- Side plate on the motor's side of a two-belt tote conveyor.
- Datum: x from mid-length, height from the deck plate, depth outward from the inner face.
- Drive shaft: x 220, height 88; bearing 12 x 28 x 8, which must locate the shaft endways.
- Idler axle: 12 mm spigot at x -220, height 88; adjusts 3 outward and 10 inward by an M4 screw from the plate's end.
- Inner face: cross members, M5 threads at x ±165, heights 72 and 83. Gear case, M5 screws at x 213 and 227, height 25; 4 mm dowels at x 203 and 237, height 30.
- Outer face: belt bed, M5 threads at x 0 and ±135, height 96. Pulleys turn from depth 13.
- Below: M5 screws at x 0, ±160, depth 5. Above: cover at height 105, M3 screws at x ±60, ±180, depth 4.
- Leads cross at mid-length.
- Loads: tote 250 N; shaft bearing 870 N, along x.
- 60 yearly.

Most features go straight through a flat plate, so the outline, windows and plain holes are laser-cut from 10 mm aluminium 6061-T6. That thickness leaves 3 mm to the pulleys. The bearing seat is then bored, and the edges are drilled and tapped.

The seat is 27.98 mm across and 8 mm deep, entered from the inner face. Its slight interference and the 2 mm lip behind it fix the shaft endways. The shaft's 870 N presses on 28 x 8 mm, only 3.9 MPa. Above the seat 3 mm of metal remains.

At the other end a 12.2 mm slot gives the idler its 13 mm of adjustment, and a 4.5 mm hole from the plate's end guides the pulling screw. Reamed dowel holes set the motor's distance from the shaft, so the gears mesh without adjustment.

Three 108 x 44 mm windows save mass, and the middle one passes the leads.

CAD program (build123d, mm):

```python
"""Motor cheek, drawn lying flat: x from mid-length, y is the height from the deck plate, z the depth outward from the inner face."""

from build123d import *

DECK_Z = 190
DECK_T = 4
FLOOR_Z = DECK_Z + DECK_T
DECK_BEARING = (12, 28, 8)  # 6001-2RS
N7 = -0.02
H7 = 0.02
DOWEL_TIGHT = 3.98
BELT_PITCH = 5
BELT_TEETH = 200
PULLEY_TEETH = 24
SHAFT_Z = 282
SHAFT_Y = (BELT_TEETH - PULLEY_TEETH) * BELT_PITCH / 4
CHEEK_T = 10
CHEEK_L = 243
CHEEK_H = 105
CHEEK_LIP = 24
CHEEK_WINDOWS, CHEEK_WINDOW = (-130, 0, 130), (108, 44, 42)
MEMBER_Y = 165
MEMBER_Z = 258
MEMBER_ROWS = (8, 19)
CHEEK_BOLTS = (-160, 0, 160)
BEARING_FLOAT = 0.6
BED_BOLTS = (-135, 0, 135)
BED_BOLT_Z = 290
TAKE_UP = 3
SLACKEN = 10
CENTRE_EDGE = 4
CENTRE_BOLTS = (-180, -60, 60, 180)
MODULE = 1
GEAR_TEETH = 30
MOTOR_Z = SHAFT_Z - MODULE * GEAR_TEETH
CASE_BOLTS, CASE_DOWELS = [(-7, -33), (7, -33)], [(-17, -28), (17, -28)]
PITCH = {3: 0.5, 4: 0.7, 5: 0.8, 6: 1, 8: 1.25, 10: 1.5, 12: 1.75}
CLEAR = {3: 3.4, 4: 4.5, 5: 5.5, 6: 6.6, 8: 9, 12: 13}
UP = (0, 0, 1)
RIGHT = (1, 0, 0)
REAR = (0, 1, 0)
FRONT = (0, -1, 0)
SIDES = (1, -1)
CUT = Mode.SUBTRACT
ON = (Align.CENTER, Align.CENTER, Align.MIN)


def facing(point, way, x=None):
    """A place at point whose z axis points along way."""
    return Location(Plane(point, x or (REAR if abs(way[0]) > 0.9 else RIGHT), way))


def drilled(d, depth, way, points):
    with Locations(*[facing(p, way) for p in points]):
        Cylinder(d / 2, depth, align=ON, mode=CUT)


def tapped(m, depth, way, points):
    """Blind threads; the tap drill goes three pitches deeper."""
    drilled(m, depth, way, points)
    drilled(round(m - PITCH[m] + 0.01, 1), depth + 3 * PITCH[m], way, points)


def pierced(d, points):
    """Round holes in the sketch."""
    with Locations(*points):
        Circle(d / 2, mode=CUT)


CHEEK_SEATS = {True: (DECK_BEARING[1] + N7, DECK_BEARING[2]), False: (DECK_BEARING[1] + H7, DECK_BEARING[2] + BEARING_FLOAT)}  # the motor's side locates the shaft, the other floats
driven = True

axis, motor = SHAFT_Z - FLOOR_Z, MOTOR_Z - FLOOR_Z
with BuildPart() as plate:
    with BuildSketch():
        with Locations((0, CHEEK_H / 2)):
            Rectangle(2 * CHEEK_L, CHEEK_H)
        with Locations(*[(x, CHEEK_WINDOW[2]) for x in CHEEK_WINDOWS]):
            RectangleRounded(*CHEEK_WINDOW[:2], 10, mode=CUT)
        with Locations(((SLACKEN - TAKE_UP) / 2 - SHAFT_Y, axis)):
            SlotCenterToCenter(SLACKEN + TAKE_UP, DECK_BEARING[0] + 0.2, mode=CUT)
        pierced(CHEEK_LIP, [(SHAFT_Y, axis)])
        pierced(CLEAR[5], [(s * MEMBER_Y, MEMBER_Z + z - FLOOR_Z) for s in SIDES for z in MEMBER_ROWS])
        pierced(CLEAR[5], [(x, BED_BOLT_Z - FLOOR_Z) for x in BED_BOLTS])
        if driven:
            pierced(5, [(SHAFT_Y + x, motor + y) for x, y in CASE_BOLTS])
            pierced(DOWEL_TIGHT, [(SHAFT_Y + x, motor + y) for x, y in CASE_DOWELS])
    extrude(amount=CHEEK_T)
    drilled(*CHEEK_SEATS[driven], UP, [(SHAFT_Y, axis, 0)])
    chamfer([e for e in plate.edges().filter_by(GeomType.CIRCLE).group_by(Axis.Z)[0] if abs(e.radius - DECK_BEARING[1] / 2) < 0.1], 0.3)
    tapped(5, 10, REAR, [(x, 0, CHEEK_T / 2) for x in CHEEK_BOLTS])
    tapped(3, 8, FRONT, [(x, CHEEK_H, CENTRE_EDGE) for x in CENTRE_BOLTS])
    drilled(CLEAR[4], CHEEK_L - SHAFT_Y, RIGHT, [(-CHEEK_L, axis, CHEEK_T / 2)])

result = plate.part
```
